One screw clamps each wheel arm of an underfloor rover to the body with 3.7 kN, and an installer works it on site with a small spanner, in dirt and damp. Heights are from the body's outer face, outward positive: the screw engages an M8 thread in a bronze socket from -24 to -34, passes an 8.1 mm bore in the arm from 5 to 15.5, and bears on a locking washer pair 2 mm thick and 16.6 mm across, inside a cup 23.8 mm wide whose rim is at 22. Undoing it must push the arm 7 mm outward, to draw its locating pins from their holes, while the thread still holds; for this there is free room 14.6 mm across under the arm's inner face, from 5 down to 3.5. Water must not pass along the bore, and 160 screws are made a year.

Stainless 303 turns well, resists the damp and does not seize in a bronze thread. The screw is turned in one piece, and its grip is milled.

The M8 thread runs from -22 to -36 and fills the whole 10 mm of the socket. Pushing the arm 7 mm outward takes 7.2 mm of undoing, as the retaining clip has 0.2 mm of play. The screw then still stands 4.8 mm in the socket's thread; less the 0.9 mm chamfer at its end, 3.9 mm or three full threads hold.

A groove at 3.9 takes a 7 mm retaining clip, just under the arm. As the screw backs out, the clip pushes the arm outward and its pins leave their holes. A second groove at height 10 holds an O-ring inside the arm's bore.

The 23 mm head covers the washers and nearly fills the cup, which keeps dirt out. On it stands a grip 9 mm across its flats and 4 mm high, above the rim. The spanner needs 0.2 x 3.7 kN x 8 mm = 6 Nm. The thinnest section, the 6.3 mm undercut above the thread, then sees 3700 / 31 = 119 MPa in tension.

The part in build123d (millimetres):

```python
"""Lock screw. A 9 mm spanner on the grip's flats tightens it to 6 Nm, which clamps the leg with 3.7 kN."""

from math import pi
from build123d import *

SIDE_Y = 100
INNER_Y = 80
ARM_Z = (1, 22)
ARM_COVER_T = 2
COVER_Z = ARM_Z[1] - ARM_COVER_T
KNOB_D = 23
KNOB_Z = (17.5, 23)
GRIP = (18, 9, 4)
SPIGOT_D, SPIGOT_BORE, SPIGOT_L, FLANGE_D, FLANGE_T, ORING_Z = 34, 30, 22, 56, 5, -15
SOCKET_D, SOCKET_DEPTH, SOCKET_L = 38, 24, 34
LOCK_D = 8
LOCK_THREAD = (-22, -36)
LOCK_SEAL_D = 6.5
LOCK_SEAL_Z = 10
LOCK_CLIP = (7, 14, 0.9)
SPIGOT_PLAY = 0.1
CLIP_Z = FLANGE_T - LOCK_CLIP[2] - 0.2
SPIGOT_R = (SPIGOT_D - SPIGOT_PLAY) / 2
CAP_R = 50.5
CAP_Z = (95, 98)
BEAD_R = 48
RIM_R = 49.5
BEAD_Z = (40, 92)
RIM_Z = 30
RIM_NOSE_R = 41
WHEEL_BEARING = (60, 78, 10)
WHEEL_BEARING_Z = (36, 68)
SEAL = (70, 78, 5)
SLEEVE_R = 37
SLEEVE_Z = (COVER_Z, 29.5, 84)
GEARBOX_D = 52
GEARBOX_Z = (35, 79)
HUB_Z = 85
BEAD_ROOM = 3.2
END_PLAY = 0.2
SLEW_BEARING, SLEW_BEARING_Z, POST_H, POST_WEB, POST_PILOT = (45, 55, 6), (2, 8), 19.2, 6, 18  # 6709
RING_Z = (0.7, 15)
CAP_ROOM = 19.7
CAP_TOP = 21.5
SERVO_SHAFT = 8
BELT_PITCH = 5
PULLEY_TEETH = (56, 14)
BELT_Z = (3, 12)
BELT_T = 1.14
PULLEY_R = [n * BELT_PITCH / (2 * pi) - BELT_T / 2 for n in PULLEY_TEETH]
BASE_R = 54
BASE_BORE_R = PULLEY_R[0] + 2.3
TABLE_LIP_Z = 18
GEAR_MODULE = 1
GEAR_TEETH = (80, 20)
TEETH_Z = 9
FIT, PRESS = 0.025, 0.01  # on the radius: play of a shaft that slips or turns in its bore; interference of a bearing ring that turns
CUT = Mode.SUBTRACT


def outline(points):
    """A closed figure; a third number rounds that corner."""
    if sum(a[0] * b[1] - b[0] * a[1] for a, b in zip(points, [*points[1:], points[0]])) < 0:
        points = points[::-1]
    with BuildSketch() as figure:
        Polygon(*[p[:2] for p in points], align=None)
        for p in points:
            if len(p) == 3:
                fillet(figure.vertices().sort_by_distance((*p[:2], 0))[0], p[2])
    return figure.sketch


def turned(profile, mode=Mode.ADD):
    """A half section (r, z), revolved about z."""
    revolve(Plane.XZ * outline(profile), Axis.Z, mode=mode)


WHEEL_SEAT_R, HUB_SEAT_R, SLIDE = WHEEL_BEARING[1] / 2 - PRESS, WHEEL_BEARING[1] / 2 + 0.5, 0.01
RIM_LAND_Z, SEAT_END_Z = (WHEEL_BEARING_Z[0] + WHEEL_BEARING[2], WHEEL_BEARING_Z[1]), WHEEL_BEARING_Z[1] + WHEEL_BEARING[2]
JOURNAL_R, WHEEL_CLIP_Z = WHEEL_BEARING[0] / 2 - SLIDE, SEAT_END_Z + END_PLAY
POST_R, SLEW_SEAT_R, SLEW_CLIP_Z, SLEW_LIP_R = SLEW_BEARING[0] / 2 - SLIDE, SLEW_BEARING[1] / 2 - PRESS, SLEW_BEARING_Z[1] + SLEW_BEARING[2], 26.2
LOCK_R = LOCK_D / 2


def slew_ring(outer_r, top_of_teeth, hub_r, lead_in=0):
    edge = [(outer_r, top_of_teeth - lead_in)] + [(outer_r - lead_in, top_of_teeth)] * bool(lead_in)
    return [(SLEW_LIP_R, RING_Z[0]), (outer_r, RING_Z[0]), *edge, (hub_r, top_of_teeth), (hub_r, RING_Z[1]), (SLEW_SEAT_R + 0.4, RING_Z[1]),
            (SLEW_SEAT_R, RING_Z[1] - 0.4), (SLEW_SEAT_R, SLEW_BEARING_Z[0]), (SLEW_LIP_R, SLEW_BEARING_Z[0])]


def groove(r, root_r, z, width):
    return [(r, z), (root_r, z), (root_r, z + width), (r, z + width)]


SECTION = {
    "Rim": [(WHEEL_SEAT_R + 0.4, RIM_Z), (RIM_NOSE_R - 0.5, RIM_Z), (RIM_NOSE_R, RIM_Z + 0.5), (RIM_NOSE_R, BEAD_Z[0]), (BEAD_R, BEAD_Z[0]), (BEAD_R, BEAD_Z[0] + BEAD_ROOM),
            (RIM_R, BEAD_Z[0] + BEAD_ROOM), (RIM_R, BEAD_Z[1] - BEAD_ROOM), (BEAD_R, BEAD_Z[1] - BEAD_ROOM), (BEAD_R, BEAD_Z[1]), (HUB_SEAT_R + 0.5, BEAD_Z[1]),
            (HUB_SEAT_R, BEAD_Z[1] - 0.5), (HUB_SEAT_R, SEAT_END_Z + 1), (WHEEL_SEAT_R, SEAT_END_Z), (WHEEL_SEAT_R, RIM_LAND_Z[1]), (37, RIM_LAND_Z[1]),
            (37, RIM_LAND_Z[0]), (WHEEL_SEAT_R, RIM_LAND_Z[0]), (WHEEL_SEAT_R, RIM_Z + 0.4)],
    "Hub": [(0, HUB_Z), (HUB_SEAT_R - FIT - 0.5, HUB_Z), (HUB_SEAT_R - FIT, HUB_Z + 0.5), (HUB_SEAT_R - FIT, BEAD_Z[1]), (CAP_R, BEAD_Z[1]), (CAP_R, CAP_Z[0]), (0, CAP_Z[0])],
    "Motor sleeve": [(GEARBOX_D / 2 + 0.7, SLEEVE_Z[0]), (SLEEVE_R - FIT - 0.4, SLEEVE_Z[0]), (SLEEVE_R - FIT, SLEEVE_Z[0] + 0.4), (SLEEVE_R - FIT, SLEEVE_Z[1]), (SEAL[0] / 2, SLEEVE_Z[1]),
                     (SEAL[0] / 2, WHEEL_BEARING_Z[0] - 2.5), (SEAL[0] / 2 - 0.8, WHEEL_BEARING_Z[0] - 1), (32, WHEEL_BEARING_Z[0] - 1), (32, WHEEL_BEARING_Z[0]), (JOURNAL_R, WHEEL_BEARING_Z[0]),
                     *groove(JOURNAL_R, 28.5, WHEEL_CLIP_Z - 0.15, 2.15),  # DIN 471, 60 x 2
                     (JOURNAL_R, SLEEVE_Z[2] - 0.6), (JOURNAL_R - 0.6, SLEEVE_Z[2]), (16, SLEEVE_Z[2]), (16, GEARBOX_Z[1]), (GEARBOX_D / 2 + 0.2, GEARBOX_Z[1]), (GEARBOX_D / 2 + 0.2, SLEEVE_Z[0] + 0.5)],
    "Spigot": [(SPIGOT_BORE / 2, -SPIGOT_L), (SPIGOT_R - 0.6, -SPIGOT_L), (SPIGOT_R, 1 - SPIGOT_L), (SPIGOT_R, ORING_Z - 0.75),
               (SPIGOT_D / 2 - 0.8, ORING_Z - 0.75), (SPIGOT_D / 2 - 0.8, ORING_Z + 0.75), (SPIGOT_R, ORING_Z + 0.75),  # O-ring 32.4 x 1
               (SPIGOT_R, 0), (FLANGE_D / 2 - FIT, 0), (FLANGE_D / 2 - FIT, FLANGE_T - 0.5), (FLANGE_D / 2 - FIT - 0.5, FLANGE_T), (SPIGOT_BORE / 2, FLANGE_T)],
    "Arm socket": [(0, -SOCKET_L), (20.5, -SOCKET_L), (20.5, INNER_Y - SIDE_Y), (SOCKET_D / 2 - 0.3, INNER_Y - SIDE_Y), (SOCKET_D / 2 - 0.3, INNER_Y - SIDE_Y + 1.5), (SOCKET_D / 2 + 0.025, INNER_Y - SIDE_Y + 1.5),
                   (SOCKET_D / 2 + 0.025, -1.2), (SOCKET_D / 2 - 0.4, -0.2), (SPIGOT_D / 2 + 0.6, -0.2), (SPIGOT_D / 2, -1.5), (SPIGOT_D / 2, -SOCKET_DEPTH), (0, -SOCKET_DEPTH)],
    "Lock screw": [(0, LOCK_THREAD[1]), (LOCK_R - 0.9, LOCK_THREAD[1]), (LOCK_R, LOCK_THREAD[1] + 0.9), *groove(LOCK_R, 3.15, LOCK_THREAD[0], 3),
                   *groove(LOCK_R, LOCK_CLIP[0] / 2, CLIP_Z, LOCK_CLIP[2] + 0.05), *groove(LOCK_R, LOCK_SEAL_D / 2, LOCK_SEAL_Z - 0.75, 1.5),  # DIN 6799, 7; O-ring 6.5 x 1
                   (LOCK_R, KNOB_Z[0]), (KNOB_D / 2, KNOB_Z[0]), (KNOB_D / 2, KNOB_Z[1] - 0.8), (KNOB_D / 2 - 0.8, KNOB_Z[1]), (GRIP[0] / 2 + 0.5, KNOB_Z[1]), (GRIP[0] / 2 + 0.5, KNOB_Z[1] + GRIP[2]), (0, KNOB_Z[1] + GRIP[2])],

    "Slew post": [(6.5, -2.5), (POST_PILOT / 2 - 0.5, -2.5), (POST_PILOT / 2, -2), (POST_PILOT / 2, 0), (POST_R + 1.3, 0), (POST_R + 1.3, SLEW_BEARING_Z[0]), (POST_R, SLEW_BEARING_Z[0]),
                  *groove(POST_R, 21.75, SLEW_CLIP_Z, 1.6),  # snap ring SW 45
                  (POST_R, POST_H - 0.4), (POST_R - 0.4, POST_H), (18.5, POST_H), (18.5, POST_WEB), (6.5, POST_WEB)],
    "Sweep pulley": slew_ring(PULLEY_R[0], BELT_Z[1] + 2, 39, lead_in=1.5),
    "Turret gear": slew_ring(GEAR_MODULE * (GEAR_TEETH[0] / 2 + 1), TEETH_Z, 38),
    "Turret pinion": [(SERVO_SHAFT / 2, 0.5), (GEAR_MODULE * (GEAR_TEETH[1] / 2 + 1), 0.5), (GEAR_MODULE * (GEAR_TEETH[1] / 2 + 1), TEETH_Z + 0.5), (8, TEETH_Z + 0.5), (8, 14.5), (SERVO_SHAFT / 2, 14.5)],
    "Turntable": [(0, CAP_ROOM), (SLEW_LIP_R, CAP_ROOM), (SLEW_LIP_R, SLEW_CLIP_Z), (SLEW_SEAT_R - FIT, SLEW_CLIP_Z), (SLEW_SEAT_R - FIT, RING_Z[1]), (BASE_BORE_R - 0.8, RING_Z[1]),
                  (BASE_BORE_R - 0.8, TABLE_LIP_Z), (BASE_R + 0.5, TABLE_LIP_Z), (BASE_R + 0.5, CAP_TOP - 2), (BASE_R - 1.5, CAP_TOP), (0, CAP_TOP)],
}

length, width, height = GRIP
with BuildPart() as part:
    turned(SECTION["Lock screw"])
    with BuildSketch(Plane.XY.offset(KNOB_Z[1])):
        Circle(KNOB_D / 2)
        SlotOverall(length, width, mode=CUT)
    extrude(amount=height, mode=CUT)
    with BuildSketch(Plane.XY.offset(KNOB_Z[1] + height)):
        SlotOverall(length - 5, width - 5)
    extrude(amount=-height / 2, mode=CUT)

result = part.part
```
